Folding propeller blades pivot between a hub and a plate, and this small piece is the pivot. Across the joint:
- hub face at z = 0, plate face at z = 7.0; both are aluminium and may be recessed by up to 1.2 mm round the pivot;
- blade eye, glass-filled nylon, 5.2 mm thick with a 5.1 mm bore;
- two acetal washers and a spring washer, all with 5.3 mm bores;
- an M3 screw on the axis, tightened to 1.5 kN.

The screw must clamp hub and plate solid while the blade stays free to swing, pressed by the spring washer alone. At 6,000 rpm the blade pulls sideways with 490 N, and the screw shouldn't carry that. Two per rotor and six rotors make 3,600 a year.

The piece has to be a solid column for the screw and a journal for the blade, so it is a plain tube. I turn it from C360 brass, which cuts fast at this quantity and runs well against nylon.

It is 9 mm long: the 7 mm gap, and 1 mm into a recess at each end. The recesses take the blade's pull off the screw. The hub's end gets slightly more than half, about 270 N, on 0.8 × 4.94 mm of flank, or some 70 MPa.

Outside it is 4.94 mm, which leaves the eye 0.16 mm of play; the 3.2 mm bore clears the screw. The wall's 11.1 mm² carries 1.5 kN at 135 MPa. At the ends a 0.2 mm chamfer leaves 8.1 mm² and 184 MPa, so I keep it no larger than entry into the recess needs.

The model, in OpenSCAD:

```openscad
// Blade spacer. z = 0 is its end in the hub's recess, 1 mm below the hub's face.

$fn = 96;

FIT = 0.06;                 // comes off the shaft of a sliding fit
CLOSE_3 = 3.2;              // close clearance hole for an M3 screw
BLADE_EYE_T = 5.2;
WASHER_T = 0.5;
SPACER_D = 5;
SPACER_SEAT = 1;
SPACER_CHAMFER = 0.2;
WAVE_ROOM = 0.8;
EYE_STACK = BLADE_EYE_T + 2 * WASHER_T;
HUB_GAP = EYE_STACK + WAVE_ROOM;
SPACER_L = HUB_GAP + 2 * SPACER_SEAT;

module spacer() {
    r = (SPACER_D - FIT) / 2;
    b = CLOSE_3 / 2;
    c = SPACER_CHAMFER;
    top = SPACER_L;

    rotate_extrude()
        polygon([[b, 0], [r - c, 0], [r, c], [r, top - c], [r - c, top], [b, top]]);
}

spacer();
```
